In the base of a welding robot, a cable loom in a 42 mm sleeve must be held still behind the connector plate, so that the base axis's ±155° twist falls on the free length beyond. From the middle of the plate's back, with x sideways and z up, the plate has two M5 threads at x −45 and −56, z 0; the loom's clamp sits 91 mm inward on a plane at x −30, facing +x, with holes for M6 screws at z ±33; and two connectors fill openings 66 wide and 35 high, centred on x −16, z ±35. Mounted on the plate, the part must pass through a 128 × 112 mm window centred on it and stand a fitter's 50 N sideways pull on the loom; 300 a year are needed.

The clamp must stand well behind two connectors that leave only a 35 mm strip between them. So the bracket is a T on a narrow neck: the neck is 22 mm high and passes between the openings with 6.5 mm to spare on each side, then widens to an 84 mm head for the clamp.

It is laser-cut from 3 mm mild steel and folded once, which needs no tooling. The foot lies on the plate with two 5.5 mm holes. The clamp's M6 threads are tapped straight into the head, so no nuts have to be held inside the base.

A 50 N pull acts about 85 mm from the bend. On a 22 × 3 mm section that gives 4,250 / 33 = 129 MPa, and at the first screw hole in the foot at most 4,550 / 24.8 = 184 MPa, against a yield of 235 MPa. A 2 mm sheet would see 290 MPa and bend. The foot ends at x −62, just inside the window.

The model, in CadQuery:

```python
"""Loom bracket, in the robot base's coordinates: the middle of the plate's back lies at (0, 276, 96), z is up and inward is -y."""

import cadquery as cq

CLEAR = {3: 3.4, 4: 4.5, 5: 5.5, 6: 6.6, 8: 9, 10: 11, 12: 13.5, 16: 18}

BOX_Y = 276
SADDLE_SPAN = 66
LOOM_X, LOOM_Y, LOOM_Z, LOOM_BRACKET_T, LOOM_NECK = -30, 185, 96, 3, 11

# Sheet bent to the left, with inner radius LOOM_BRACKET_T
sheet = (
    cq.Workplane("XY", origin=(0, 0, LOOM_Z))
    .polyline([
        (LOOM_X, LOOM_Y - 12),
        (LOOM_X, BOX_Y),
        (LOOM_X - 32, BOX_Y),
        (LOOM_X - 32, BOX_Y - LOOM_BRACKET_T),
        (LOOM_X - LOOM_BRACKET_T, BOX_Y - LOOM_BRACKET_T),
        (LOOM_X - LOOM_BRACKET_T, LOOM_Y - 12),
    ])
    .close()
    .extrude(50, both=True)
    .edges(cq.selectors.NearestToPointSelector((LOOM_X, BOX_Y, LOOM_Z)))
    .fillet(2 * LOOM_BRACKET_T)
    .edges(cq.selectors.NearestToPointSelector((LOOM_X - LOOM_BRACKET_T, BOX_Y - LOOM_BRACKET_T, LOOM_Z)))
    .fillet(LOOM_BRACKET_T)
)

# Outline (y, z) carried along x: a wide head for the clamp and a narrow neck
half = [(LOOM_Y - 11, 42), (LOOM_Y + 12, 42), (LOOM_Y + 12, LOOM_NECK), (BOX_Y + 1, LOOM_NECK)]
outline = (
    cq.Workplane("YZ", origin=(0, 0, LOOM_Z))
    .polyline(half + [(y, -z) for y, z in reversed(half)])
    .close()
    .extrude(-100)
    .edges("|X").edges("not (<Z or >Z or >Y)")
    .fillet(6)
    .edges("|X and (<Z or >Z)")
    .fillet(3)
)

bracket = sheet.intersect(outline)

# clamp screws
bracket = (
    bracket.copyWorkplane(cq.Workplane("YZ", origin=(LOOM_X, LOOM_Y, LOOM_Z)))
    .pushPoints([(0, -SADDLE_SPAN / 2), (0, SADDLE_SPAN / 2)])
    .circle(6 / 2)
    .cutBlind(-LOOM_BRACKET_T)
)

# screw holes
bracket = (
    bracket.copyWorkplane(cq.Workplane("XZ", origin=(0, BOX_Y, LOOM_Z)))
    .pushPoints([(LOOM_X - 15, 0), (LOOM_X - 26, 0)])
    .circle(CLEAR[5] / 2)
    .cutBlind(LOOM_BRACKET_T)
)

result = bracket
```
